- Stops an adjusting bolt from turning in a bolt cutter's handle, in steps of 30°.
- It lies on the flat face of the handle's fork. Datum: the adjusting bolt's axis.
- The bolt has a hexagon head, 10 mm across flats, whose underside stands 0.2 mm above the fork. To adjust, the user lifts the head by up to 1.4 mm, turns it and drops it back.
- A second bolt, 5.4 mm in diameter, passes into the fork at (−0.52, −18.80). Its head sits on this part, with at most 1.5 mm to spare beneath it.
- Cutting puts up to 5.4 N·m on the adjusting bolt.
- Near the second bolt, stay within 6 mm of its axis: another joint swings past.
- 50,000 a year; rain and mud.

Two hexagons turned 30° from each other make a twelve-notch opening, so a six-sided head drops in at every 30°. The opening is 10.2 mm across flats, which leaves 0.2 mm for the head to enter freely.

The second bolt passes through a 5.6 mm hole and holds the plate against turning. With 18.8 mm between the bolts, 5.4 N·m becomes only 287 N there.

The thickness is 1.21 mm. The head stands 0.2 mm off the fork, so it engages the notches by 1.0 mm, and the 1.4 mm lift frees it. It also fits the 1.5 mm under the second bolt's head.

The outline is two arcs joined by straight lines. A 7.4 mm radius leaves 1.5 mm of metal outside the notch corners, enough to pierce cleanly. At the other end, 4.5 mm keeps clear of the passing joint. The plate is pierced and blanked from C45 strip, then hardened so that the notches keep their corners, and blackened.

The model, in FreeCAD:

```python
"""Adjustment plate."""

from math import acos, atan2, cos, hypot, radians, sin

import FreeCAD as App
import Part
from FreeCAD import Vector

ARM = 18.5  # centre pivot to lever bolt, square to the handle
PLAY = 0.1  # in each pivot
LASH = PLAY / 2
THROW, NEW_SETTING = 0.6, 30  # of the eccentric, and its angle on a new tool, from which 0.9 of its 1.2 shift closes the edges
SEAT = (THROW * cos(radians(NEW_SETTING)), -THROW * sin(radians(NEW_SETTING)) - LASH)  # of the eccentric, in the female fork
ECCENTRIC_AF = 10
PLATE_T, PLATE_R, PLATE_END_R, NOTCH_PLAY = 1.21, 7.4, 4.5, 0.2  # its twelve notches take the eccentric's head
PLATE_HOLE, PLATE_HOLE_AT = 5.6, Vector(-SEAT[0], SEAT[1] + LASH - ARM, 0)  # for the female knuckle's lever bolt


def tangents(arcs):
    """The straights (start, end) that lead from each arc to the next."""
    for (x0, y0, r0), (x1, y1, r1) in zip(arcs, arcs[1:]):
        out = atan2(y1 - y0, x1 - x0) - acos((r0 - r1) / hypot(x1 - x0, y1 - y0))
        yield (
            Vector(x0 + r0 * cos(out), y0 + r0 * sin(out), 0),
            Vector(x1 + r1 * cos(out), y1 + r1 * sin(out), 0),
        )


def plate_plan():
    head, end = (0, 0, PLATE_R), (PLATE_HOLE_AT.x, PLATE_HOLE_AT.y, PLATE_END_R)
    (start, end_in), (end_out, head_in) = tangents([head, end, head])
    along = Vector(PLATE_HOLE_AT).normalize()
    end_tip = PLATE_HOLE_AT + along * PLATE_END_R
    head_tip = along * -PLATE_R
    return Part.Face(Part.Wire([
        Part.LineSegment(start, end_in).toShape(),
        Part.Arc(end_in, end_tip, end_out).toShape(),
        Part.LineSegment(end_out, head_in).toShape(),
        Part.Arc(head_in, head_tip, start).toShape(),
    ]))


def hexagon(across_flats, turn):
    r = across_flats / 2 / cos(radians(30))
    corners = [
        Vector(r * cos(radians(turn + a)), r * sin(radians(turn + a)), 0)
        for a in range(0, 360, 60)
    ]
    return Part.Face(Part.makePolygon(corners + corners[:1]))


plate = plate_plan().extrude(Vector(0, 0, PLATE_T))
for turn in (0, 30):
    plate = plate.cut(hexagon(ECCENTRIC_AF + NOTCH_PLAY, turn).extrude(Vector(0, 0, PLATE_T)))
plate = plate.cut(Part.makeCylinder(PLATE_HOLE / 2, PLATE_T, PLATE_HOLE_AT))

result = plate
Part.show(result)
```
